Lower shell of a subframe's front corner, where rail and crossmember meet.

- Datum: rail axis abreast of the crossmember; x outboard, y forward, z toward the road.
- Rail: x −22.5 to 11.5, z ±22.5, ending at y = 80; it enters from behind and bulges through the outer side up to y = 64. Behind y = 0 its inboard shoulder on the road side falls away, to about z = 17 at y = −17.
- Crossmember: 28 mm thick, y −14 to 14, up to z = 48, entering from inboard.
- Anti-roll bar bush: 20 mm radius, axis across at y = 39, z = 62. Its strap's feet sit at z = 60, with M8 screws at (−34, 96) and (−22, 2). Load 3 kN.
- Two more M8 screws pass through at (−1, 83) and (−1, 114), from nuts in a cap welded over the crown's outer edge.
- A bracket is welded along the outer wall at x = 15, y 78 to about 130, z near 50, and round the nose at y = 171.
- An upper shell nests 6 mm inside the rim at z = 0.
- Road salt; 200,000 a year per hand.

The strap's feet set the crown at z = 60, so this is a 60 mm deep pressing. I draw it from 2.28 mm S355MC, with 3° of draft and 8 mm outer corners, then trim and pierce it.

The bush lies in a saddle pressed across the crown, 20 mm in radius with its bottom at z = 42. That leaves 17 mm between the sheet and the rail. The bush isn't midway between the strap's screws, so a straight pull of 3 kN puts 1.8 kN on the rear one and 1.2 kN on the front one, plus their tightening. Each screw has a weld nut inside the shell, over a 10.5 mm hole. I estimate about 120 MPa from the bar's load, still to be tested.

The rail gets an opening through the rear and outer walls, 0.1 mm clear of its road face where that is flat. In the rear wall the rail's inboard shoulder falls away, and a level edge would stand up to about 5 mm off it, too far to weld and open to salt. So that edge slopes with the rail, from z = 22.6 at x = −7 toward z = 17.6 at x = −21.5, where an 8 mm corner follows the rail's. The shoulder also falls toward the rear, and the cut runs straight along y: the gap is 0.1 to 0.5 mm at the sheet's inner face and opens to about 1.4 mm at the outer one, where the weld fills it. The crossmember's opening is 29 mm wide, so the box can be pushed to one side and welded at a 0.1 mm gap. The nose slopes at about 45° in front of the crown. A round bead runs along the crown's inner edge.

CAD program (build123d, mm):

```python
"""Console right."""

from functools import cache
from math import radians, tan
from build123d import *

RIGHT = 1
THIN = 2.28
SHEET = 2.66
FIT, PLAY = 0.1, 0.5  # weld gaps: where a piece is clamped against another, and a side where it goes into one
SNUG = PLAY - FIT  # the fixture pushes such a piece to one side
LAP = 6
STOCK = 8  # a drawn wall runs this far past its trim line
DRAFT = 3  # of the deep pressings' walls
LEAN = tan(radians(DRAFT))
NUTS = {8: (14, 6.5, 10.5, 0.9), 12: (19, 10, 14.8, 1.4), 14: (22, 11, 16.8, 1.8)}  # DIN 929: across flats, height, hole, pilot
NUT_HOLE = NUTS[8][2]
RAIL_H, RAIL_IN, RAIL_R = 22.5, -22.5, 8  # the rail's half depth, inner wall and outer corner radius
LEDGE_R = 6.5
CONSOLE_Y = 700
CONSOLE_H = 60
CONSOLE_R = 8
CONSOLE_IN, CONSOLE_OUT, NOSE = -76, 15, 171
CONSOLE_FLARE = (CONSOLE_H - CONSOLE_R - SHEET) * LEAN  # its plan holds under the end bracket; the rim is wider by this
CONSOLE_PLAN = [(CONSOLE_IN, -15, 22), (-42, -29, 28), (-6, -10, 20), (1, 42, 40), (CONSOLE_OUT, 68, 20), (CONSOLE_OUT, 138, 30),
                (42, NOSE - CONSOLE_FLARE, 11), (7, NOSE - CONSOLE_FLARE, 16), (-35, 126, 60), (-65, 98, 22), (-65, 54, 40), (CONSOLE_IN, 28, 30)]
CONSOLE_CROWN = [(-60, CONSOLE_H), (15, CONSOLE_H, 11), (39, 30, 20), (63, CONSOLE_H, 11),  # saddle for the bar's bush
                 (130, CONSOLE_H, 14), (NOSE + 8, 10)]
CLAMP_NUTS = [(-34, 96), (-22, 2)]
CONSOLE_HOLES = [*[(x, y, NUT_HOLE) for x, y in CLAMP_NUTS], (-59, -2, 13)]
SADDLE_DENT, DENT_R = (-39, 32, 55), 14  # centre and radius of the ball that dents the saddle
EMBOSS = 2  # height of pads and dents
RIDGE, RIDGE_BEND, RIDGE_R, RIDGE_H = [(-58, 70), (-58, 95), (-34, 117.5)], 15, 6, 3  # a round bead on the crown's inner edge
CONSOLE_PADS = [(Pos(at) * Circle(2.5), -1) for at in ((-42, -4), (-42, 80))]
CAP_NUTS = [(-1, 114), (-1, 83)]
CAP_SCREWS = [(x, y, NUT_HOLE) for x, y in CAP_NUTS]  # through the cap and the console under it
CROSS_W = 28
CROSS_R = 7
CROSS_EDGE = 4
CROSS_Y = 686
TIP = -48
TIP_BACK = 22


def plain(corners):
    """Corners (x, y), (x, y, radius) or (point, radius), all as (x, y, radius)."""
    return [(c[0].X, c[0].Y, c[1]) if isinstance(c[0], Vector) else (*c, 0)[:3] for c in corners]


def rounded(corners):
    with BuildSketch() as outline:
        with BuildLine():
            FilletPolyline([c[:2] for c in plain(corners)], radius=[c[2] for c in plain(corners)], close=True)
        make_face()
    return outline.sketch


def pan(plan, crown, radius, inset, turn=0, rim=0, flare=None, less=None):
    """The solid under a drawn sheet, inset from its outer skin: walls on the plan, closed by the crown.

    With a flare the walls have draft, and stand that far outside the plan at z = 0."""
    base = rim - STOCK
    with BuildPart() as form:
        with BuildSketch(Plane.XY.offset(base)):
            add(rounded(plan))
            offset(amount=-inset if flare is None else flare - base * LEAN - inset)
        extrude(amount=max(c[1] for c in crown) + 1 - base, taper=0 if flare is None else DRAFT)
        with BuildSketch(Plane.YZ.rotated((0, 0, turn))):
            add(rounded([*crown, (crown[-1][0], -50), (crown[0][0], -50)]))
            offset(amount=-inset)
        extrude(amount=500, both=True, mode=Mode.INTERSECT)
        if less:
            add(less, mode=Mode.SUBTRACT)
        fillet([e for e in form.edges() if e.bounding_box().min.Z > base + 1 and not smooth(form.part, e)], radius - inset)
    return form.part


def smooth(part, edge):
    a, b = (face.normal_at(edge @ 0.5) for face in part.faces() if edge in face.edges())
    return a.dot(b) > 0.99


def blended(form, body, radius):
    """The form and the body as one, with a fillet where they meet."""
    whole = form + body
    return whole.fillet(radius, [e for e in new_edges(form, body, combined=whole) if not smooth(whole, e)])


def embossed(form, pads, z, t, inset):
    """The form with pads (top face, 1 raised or -1 sunk) in its crown at the level z, their walls at 45 degrees."""
    for top, way in pads:
        depth = inset if way > 0 else t - inset  # under the pad's convex skin
        with BuildPart() as pad:
            with BuildSketch():
                add(top)
                offset(amount=EMBOSS - way * inset * tan(radians(22.5)))
            extrude(amount=EMBOSS, taper=45)
            fillet(pad.edges().group_by(Axis.Z)[-1], 1 + t - depth)
        form = form + Pos(Z=z - inset) * pad.part if way > 0 else form - Pos(Z=z - inset) * pad.part.mirror(Plane.XY)
        foot = [(Pos(Z=z - inset) * e).center() for e in pad.edges().group_by(Axis.Z)[0]]
        form = form.fillet(1 + depth, [e for e in form.edges() if any((e.center() - p).length < 0.01 for p in foot)])
    return form


def shell(form, t, holes=(), rim=0):
    """The sheet over a form, trimmed at z = rim, with round holes (x, y, d) through its crown."""
    with BuildPart() as sheet:
        add(form(0))
        add(form(t), mode=Mode.SUBTRACT)
        split(bisect_by=Plane.XY.offset(rim))
        for x, y, d in holes:
            with Locations((x, y)):
                Cylinder(d / 2, 250, mode=Mode.SUBTRACT)
    return sheet.part


def handed(make):
    """Gives a right-hand piece its mirror image, for side LEFT."""
    make = cache(make)
    return lambda side: make() if side == RIGHT else mirror(make(), Plane.YZ)


NOTCH_IN = RAIL_IN - PLAY + RAIL_H * LEAN
NOTCH_SLOPE = [(NOTCH_IN, 17.5, 8), (-7, RAIL_H + FIT)]  # the lower shell's rear edge falls with the rail's inboard shoulder
CONSOLE_NOTCH, CONSOLE_BACK_NOTCH = ([(RAIL_IN - PLAY, -LAP - 1), *edge, (to, RAIL_H + FIT), (to, -LAP - 1)]
                                     for edge, to in ((NOTCH_SLOPE, 0), ([(NOTCH_IN, RAIL_H + FIT, LEDGE_R)], -12.5)))
CONSOLE_SILL, CONSOLE_BACK_SILL = ([(start, -LAP - 1), (start, RAIL_H + FIT), (to, RAIL_H + FIT, RAIL_R), (to, -LAP - 1)]
                                   for start, to in ((-4, 64), (-14, 74)))  # the lower shell's starts ahead of the slope
GATE_FROM, GATE_TO = CROSS_Y - CONSOLE_Y - FIT, CROSS_Y - CONSOLE_Y + CROSS_W + PLAY + SNUG
GATE_DEPTH, SILL_FROM = CONSOLE_IN + 24, -15
CONSOLE_GATE, CONSOLE_BACK_GATE = ([(GATE_FROM, -LAP - 1), (GATE_TO, -LAP - 1), (GATE_TO, top + FIT, CROSS_R),
                                    (GATE_FROM + CROSS_EDGE, top + FIT), (GATE_FROM, top - CROSS_R + 1)] for top in (-TIP, TIP_BACK))


def ridge(inset):
    with BuildPart() as bead:
        with BuildLine(Plane.XY) as path:
            FilletPolyline(RIDGE, radius=RIDGE_BEND)
        with BuildSketch(Plane(RIDGE[0], x_dir=(0, 0, -1), z_dir=(0, 1, 0))):
            Circle(RIDGE_R - inset)
        sweep(path=path.line)
        fillet(bead.faces().filter_by(GeomType.PLANE).edges(), RIDGE_R - inset - 0.5)
    return Pos(Z=CONSOLE_H + RIDGE_H - RIDGE_R) * bead.part


@cache
def console_form(inset):
    form = embossed(pan(CONSOLE_PLAN, CONSOLE_CROWN, CONSOLE_R, inset, flare=CONSOLE_FLARE), CONSOLE_PADS, CONSOLE_H, THIN, inset)
    ball = Location(SADDLE_DENT, (0, 90, 0)) * Rot(Z=180) * Solid.make_sphere(DENT_R + inset)
    dented = blended(form, ridge(inset), 1.5 + inset) - ball
    return dented.fillet(2 * THIN - inset, dented.faces().filter_by(GeomType.SPHERE).sort_by_distance(SADDLE_DENT)[0].edges())


def console_shell(form, holes, notch, sill, gate, rim=0):
    with BuildPart() as console:
        add(shell(form, THIN, holes, rim))
        with BuildSketch(Plane.XZ):
            add(rounded(notch))
        extrude(amount=40, mode=Mode.SUBTRACT)
        with BuildSketch(Plane.YZ.offset(SILL_FROM)):
            add(rounded(sill))
        extrude(amount=40, mode=Mode.SUBTRACT)
        with BuildSketch(Plane.YZ.offset(GATE_DEPTH)):
            add(rounded(gate))
        extrude(amount=-40, mode=Mode.SUBTRACT)
    return console.part


@handed
def make_console():
    return console_shell(console_form, CONSOLE_HOLES + CAP_SCREWS, CONSOLE_NOTCH, CONSOLE_SILL, CONSOLE_GATE)


result = make_console(RIGHT)
```
